Each end of a spirit level's housing needs a cover, 80 a year in all. The housing is a brass tube 17 mm outside, with a 15.5 x 0.5 mm thread inside its end, 4 mm deep. A ring soldered round the tube, flush with its end face, makes that end 18.8 mm across. Behind the cover is an adjusting nut, whose edge comes within 3 mm of the tube's end face. The cover is taken off only to turn that nut, so it should sit tight and not invite fingers, but come off with a simple tool. The level rides on a telescope, whose surface is 11 mm from the level's axis. It is seen from every side, and is used outdoors in dry weather.

The nut behind leaves 3 mm, so the threaded plug reaches 2.8 mm in. Of that, 1.8 mm is thread, between three and four turns, which is enough for a cover that carries no load. A 1 mm relief next to the flange lets it pull up flat on the tube.

The flange is 19.8 mm across: it covers the tube's end with the ring round it, and stays 1.1 mm off the telescope. Its rounded edge gives fingers little to hold. Instead, two holes 1.5 mm across and 2 mm deep, 12 mm apart, take a pin spanner. They lie in a flat ring on the face, so that the spanner's pins enter squarely.

Inside that ring the middle rises in a low dome, to 6 mm above the tube's end. The piece is turned from C360 brass bar, then drilled and lacquered.

CAD program (CadQuery, mm):

```python
"""Level cap. A pin spanner unscrews it, to let a tommy bar in to the capstan nut."""

import cadquery as cq

SPANNER_HOLES, SPANNER_D, SPANNER_DEEP = (6, 2, 35), 1.5, 2  # in the level's caps, for a pin spanner
THREAD = {
    "level cap": (15.5, 0.5, -2.8, -1),
}

d, _, start, end = THREAD["level cap"]
r, face = d / 2, 3.7
radius, count, angle = SPANNER_HOLES

result = (
    cq.Workplane("XZ")
    .moveTo(0, start)
    .lineTo(r - 0.3, start)
    .lineTo(r, start + 0.3)
    .lineTo(r, end)
    .lineTo(r - 0.4, end)
    .lineTo(r - 0.4, 0)
    .lineTo(9, 0)
    .radiusArc((9, 3.2), -1.9)
    .lineTo(8, 3.2)
    .lineTo(8, face)
    .lineTo(4.8, face)
    .radiusArc((0, 6), -6.2)
    .close()
    .revolve(360, (0, 0, 0), (0, 1, 0))
    .copyWorkplane(cq.Workplane("XY", origin=(0, 0, face)))
    .polarArray(radius, angle, 360, count)
    .hole(SPANNER_D, SPANNER_DEEP)
)
```
